A grapple's bracket hangs on a hook-and-wedge coupler. The wedge enters a mouth cut in each 20 mm cheek plate, and this leaves a horn above the mouth that the wedge tries to lift. Your part ties the horn to the cheek below, on the cheek's outer face.

Take the datum on that face in the mouth, and an axis through it that leans 14 degrees from upright. Along the axis the horn offers plate from 25 to 47 mm above the datum. Below it there is solid plate from 20 mm down. The mouth has to stay open right through the cheek and some way beyond its outer face.

With 500 kg gripped and the tool tipped level, the wedge lifts each horn with 9 kN. Mud, paint, 600 a year.

The part has to step over the mouth, so it is a flat staple standing on two feet. It is laser cut from 20 mm S355, which welds to the cheek without fuss.

It is 88 mm long. The feet cover 26 to 44 mm on either side of the datum, so the upper one lands wholly on the horn. Between them is an opening 52 mm long and 20 mm deep, which leaves the mouth free beyond the cheek's face.

The bar across is 18 mm deep. If it held the 9 kN alone, the pull, which lies in the middle of the cheek's thickness, would act 39 mm from the bar's middle: 9,000 x 39 / 1,080 = 325 MPa of bending and 25 MPa of pull. That makes 350 MPa, just over the 345 MPa of this plate, so the bar can't hold it alone. It needn't: the horn is 25 mm deep and 20 mm thick at its root, and even with the wedge at its tip, 37 mm out, it would bear the whole 9 kN at 9,000 x 37 / 2,083 = 160 MPa. Harder prying is shared with the horn itself, and isn't counted here. The inner corners have a radius of 5 mm against cracks, the outer ones 8 mm.

The model, in CadQuery:

```python
"""Strap. Bridges the wedge jaw on the cheek's outside.

x runs along the leaning axis, and y out from the cheek's face; the brief's datum is at (0, 0, 10), half way through the plate.
"""

import cadquery as cq

CHEEK_T = 20
STRAP_L = 88
STRAP_DEPTH = 38
STRAP_BAR = 18

half, gap = STRAP_L / 2, STRAP_DEPTH - STRAP_BAR

opening = (
    cq.Workplane("XY")
    .box(2 * (half - STRAP_BAR), gap, CHEEK_T, centered=(True, False, False))
    .edges("|Z and >Y")
    .fillet(5)
)

result = (
    cq.Workplane("XY")
    .box(STRAP_L, STRAP_DEPTH, CHEEK_T, centered=(True, False, False))
    .edges("|Z and >Y")
    .fillet(8)
    .cut(opening)
)
```
